This knob sets a pressure cooker's steam valve: low at 0°, high at −45°, release at 45° to 59°; pressed down and turned to 90° it lifts out, and it must go back only one way. Heights are from the floor of its 47 mm well; the deck around is at 20.5 mm. It turns on a fixed housing, 39.2 mm across and 17.6 mm high, with two inner helical ramps from radius 14.4 mm, 2 mm thick, 16 mm lead, undersides at 10.8 mm at −14° and 166°. From −64° to −9° and from 116° to 171° its rim is cut down to 15.4 mm. A rib at 251°, its top at 8 mm, stands in one of the two gaps between the ramps. Sprung teeth at 90° and 270° reach radius 20.7 mm. It guides a 5 mm needle, collar at 13.1 mm, and must lift it 1 mm at release. A cap with hooks 30 mm apart, catching at 20.2 mm, snaps in and backs a spring of 0.65 to 1.0 N. Steam passes upward through it; 300,000 a year.

Turning must become lift, so two studs, 3 mm wide, reach under the ramps and riders rest on top of them. At 16 mm lead, 45 degrees moves the dial 2 mm. One stud is 3 mm deeper than the other, which settles the way round.

A web with a 5.4 mm hole guides the needle. Its top is at 12.5 mm, 0.6 mm below the needle's collar, so at release the needle rises 2 − 0.6 = 1.4 mm. Six 5 mm holes in the web let the steam up.

The ring is 44 mm across with two grooved finger pads. A lever reaches 35.5 mm from the axis, for leverage against the teeth; at high, the lowest setting, it still clears the deck by about 2 mm. Notches inside the skirt take the teeth at each setting.

It is moulded in PA6-GF30. Windows above the studs let the tool form them without slides.

CAD program (FreeCAD, mm):

```python
"""Dial."""

import FreeCAD as App
import Part
from FreeCAD import Vector
from math import degrees, pi, radians, sin, tan

HOOK_T = 0.9
SNAP_PLAY = 0.2
CAP_HOOK = 15
DIAL_R = 22
DIAL_TOP = 28.7
DIAL_WAIST = 23
CAP_R = 17.7
LEVER_END, LEVER_W, GRIP_ANGLE, GRIP_GROOVE = 35.5, 14, 62, 57
LEVER_TOP = [(-18.6, 28.2), (-26, 32.3), (-31, 33.5), (-LEVER_END - 1, 33)]
LEVER_LOW = [(-LEVER_END - 1, 27.3), (-29, 27), (-24, 24.8), (1 - DIAL_R, DIAL_WAIST)]
DIAL_STEP, DIAL_LEAD = 45, 16  # 2 mm between settings
DIAL_GATE, DIAL_FREE = 59, 90  # past release the dial meets a gate; pressed down, it turns on to where it lifts out
STUD_Z = 8.5
GUIDE_Z = 12.5
DIAL_SKIRT = 13.5
DIAL_FLOOR = 20.2
CAP_Z = 27
WALL, HOUSING_R, HOUSING_H, FLUE_R = 2, 19.6, 17.6, 12.2
DETENT = [(HOUSING_R - 0.4, -2), (HOUSING_R + 1.2, 0, 0.5), (HOUSING_R - 0.4, 2)]
RAMP_R = 14.4
RAMP_Z = 10.8
STUD_W, STUD_R, STUDS, RIDER_ANGLE, KEY_H = 3, 17, (-14, 166), 26, 3  # the first stud is KEY_H deeper
DETENTS = (90, 270)
NEEDLE_D = 5


def mirrored(half):
    """A whole outline from its corners on the +y side."""
    return [*half, *((c[0], -c[1], *c[2:]) for c in half[::-1] if c[1])]


def outline(corners, inset=0):
    """A wire through corners (u, v) or (u, v, fillet radius); a counter-clockwise one can be inset."""
    bends = []
    for i, (u, v, *fillet) in enumerate(corners):
        corner = Vector(u, v, 0)
        back = (Vector(*corners[i - 1][:2]) - corner).normalize()
        ahead = (Vector(*corners[(i + 1) % len(corners)][:2]) - corner).normalize()
        middle = (back + ahead).normalize()
        half = back.getAngle(ahead) / 2
        inwards = inset if ahead.cross(back).z > 0 else -inset
        corner = corner + middle * (inwards / sin(half))
        if fillet:
            radius = fillet[0] - inwards
            reach = radius / tan(half)
            bends.append([corner + back * reach, corner + middle * (radius / sin(half) - radius), corner + ahead * reach])
        else:
            bends.append([corner])
    edges = []
    for i, bend in enumerate(bends):
        edges.append(Part.LineSegment(bends[i - 1][-1], bend[0]).toShape())
        if len(bend) > 1:
            edges.append(Part.Arc(*bend).toShape())
    return Part.Wire(edges)


def oblong(xs, width, front, rear=None, y=0):
    """Corners of a rectangle along x, with a radius at each end."""
    rear = rear or front
    return [(xs[0], y - width / 2, front), (xs[1], y - width / 2, rear), (xs[1], y + width / 2, rear), (xs[0], y + width / 2, front)]


def turned_by(body, angle):
    return body.rotated(Vector(0, 0, 0), Vector(0, 0, 1), angle)


def spun(corners, start=0, arc=360):
    face = Part.Face(outline(corners)).rotated(Vector(0, 0, 0), Vector(1, 0, 0), 90)
    return turned_by(face.revolve(Vector(0, 0, 0), Vector(0, 0, 1), arc), start)


def drafted(corners, z0, z1, draft=1):
    """A counter-clockwise outline at z0, extruded to z1 and narrowing on the way."""
    first = outline(corners).translated(Vector(0, 0, z0))
    last = outline(corners, abs(z1 - z0) * tan(radians(draft))).translated(Vector(0, 0, z1))
    return Part.makeLoft([first, last], True, True)


def lever(inset):
    top = [Vector(x, -LEVER_W, z - inset) for x, z in LEVER_TOP]
    low = [Vector(x, -LEVER_W, z - 3 * inset) for x, z in LEVER_LOW]
    top_curve, low_curve = Part.BSplineCurve(), Part.BSplineCurve()
    top_curve.interpolate(top)
    low_curve.interpolate(low)
    corner = Vector(LEVER_TOP[0][0], -LEVER_W, DIAL_WAIST - 3 * inset)
    side = Part.Wire([
        top_curve.toShape(),
        Part.LineSegment(top[-1], low[0]).toShape(),
        low_curve.toShape(),
        Part.LineSegment(low[-1], corner).toShape(),
        Part.LineSegment(corner, top[0]).toShape(),
    ])
    body = Part.Face(side).extrude(Vector(0, 2 * LEVER_W, 0))
    return body.common(drafted(lever_plan(inset), 20, 36, 1.5))


def lever_plan(inset=0):
    half = LEVER_W / 2 - inset
    flare = [(-23, half)] if inset else [(-17, half + 2.5), (-22.5, half + 0.5, 8)]
    return mirrored([*flare, (-LEVER_END + inset - 0.3, half - 0.5, 1)])


guide, bore, web = NEEDLE_D / 2 + 0.2, HOUSING_R + 0.3, GUIDE_Z - WALL
ring = [(DIAL_R - 0.2, DIAL_SKIRT), (DIAL_R, DIAL_WAIST), (DIAL_R - 1, DIAL_TOP - 1.3, 2), (CAP_R + 0.8, DIAL_TOP)]
stud = [(13, -STUD_W / 2), (STUD_R, -STUD_W / 2), (STUD_R, STUD_W / 2), (13, STUD_W / 2)]
stud_window = oblong((FLUE_R + 1.2, STUD_R + 0.3), STUD_W + 0.6, 0.2)

# the rider's underside follows the slope of the ramp
above_ramp = (
    Part.makeBox(60, 60, 20, Vector(-30, -30, 0))
    .rotated(Vector(0, 0, 0), Vector(1, 0, 0), degrees(DIAL_LEAD / (pi * (RAMP_R + STUD_R))))
    .translated(Vector(0, 0, RAMP_Z + WALL + DIAL_LEAD * RIDER_ANGLE / 360 + 0.2))
)
rider = turned_by(drafted(stud, DIAL_FLOOR, GUIDE_Z, 0.5).common(above_ramp), RIDER_ANGLE)

dial = spun([
    (guide, STUD_Z), (guide + 1.8, STUD_Z), (guide + 1.8, web, 0.5), (FLUE_R - 0.1, web, 0.3), (FLUE_R, 4.5), (13.7, 4.5), (14, DIAL_FLOOR), (bore, DIAL_FLOOR),
    (bore + 0.1, DIAL_SKIRT), *ring, (CAP_R + 0.2, DIAL_TOP), (CAP_R + 0.2, CAP_Z - SNAP_PLAY), (17.5, CAP_Z - SNAP_PLAY), (17.4, DIAL_FLOOR + WALL),
    (FLUE_R, DIAL_FLOOR + WALL), (FLUE_R - 0.2, GUIDE_Z, 0.8), (guide, GUIDE_Z),
])

groove = drafted(oblong((DIAL_R - 0.3, DIAL_R + 1), 0.8, 0.3), DIAL_TOP, DIAL_WAIST, 0)
for way in (1, -1):  # finger pads, each with a groove
    pad = [(DIAL_R - 0.8, DIAL_SKIRT), *((c[0] + 0.5, c[1]) for c in ring[:2]), (DIAL_R - 0.6, DIAL_TOP - 1.8), (DIAL_R - 2, DIAL_TOP - 0.8)]
    dial = dial.fuse(spun(pad, start=way * GRIP_ANGLE - 10, arc=20))
    dial = dial.cut(turned_by(groove, way * GRIP_GROOVE))
dial = dial.cut(drafted(oblong((DIAL_R - 0.8, DIAL_R + 1), 0.8, 0.3), DIAL_TOP, DIAL_WAIST, 0))  # tick of the low setting

dial = dial.fuse(lever(0)).cut(lever(1.8))

for side, key in zip(STUDS, (KEY_H, 0)):  # a stud under each ramp, a rider on it, and a foot that ends the press at the gate
    dial = dial.cut(turned_by(drafted(stud_window, DIAL_FLOOR + WALL, STUD_Z + WALL, 0.6), side))
    dial = dial.fuse(turned_by(drafted(stud, STUD_Z + WALL, STUD_Z - key, 0.5), side))
    dial = dial.fuse(turned_by(rider, side))
    foot = drafted(oblong((STUD_R + 0.8, bore + 0.6), 2, 0.3), DIAL_FLOOR, HOUSING_H + 0.3, 0.5)
    dial = dial.fuse(turned_by(foot, side))

for y in (1, -1):
    dial = dial.cut(drafted(oblong((-3.2, 3.2), HOOK_T + 1, 0.2, y=y * (CAP_HOOK + HOOK_T / 2 - 0.4)), DIAL_FLOOR + WALL, DIAL_FLOOR, 0))

notch = drafted([(c[0] + 0.1, *c[1:]) for c in DETENT], DIAL_SKIRT, DIAL_FLOOR, 0.5)
pocket = [(bore - 0.1, DIAL_SKIRT), (bore + 0.9, DIAL_SKIRT), (bore + 0.88, DIAL_SKIRT + 2.1), (bore - 0.1, DIAL_SKIRT + 3.6)]
for side in DETENTS:  # notches for high, low and lifting out; the one for release runs to the gate, and its roof holds the dial up
    for setting in (-DIAL_STEP, 0, DIAL_FREE):
        dial = dial.cut(turned_by(notch, side - setting))
    dial = dial.cut(spun(pocket, side - DIAL_GATE - 3, DIAL_GATE - DIAL_STEP + 6))

# steam holes
for i in range(6):
    dial = dial.cut(turned_by(Part.makeCylinder(2.5, WALL, Vector(8.2, 0, web)), i * 60))

result = dial.removeSplitter()
Part.show(result)
```
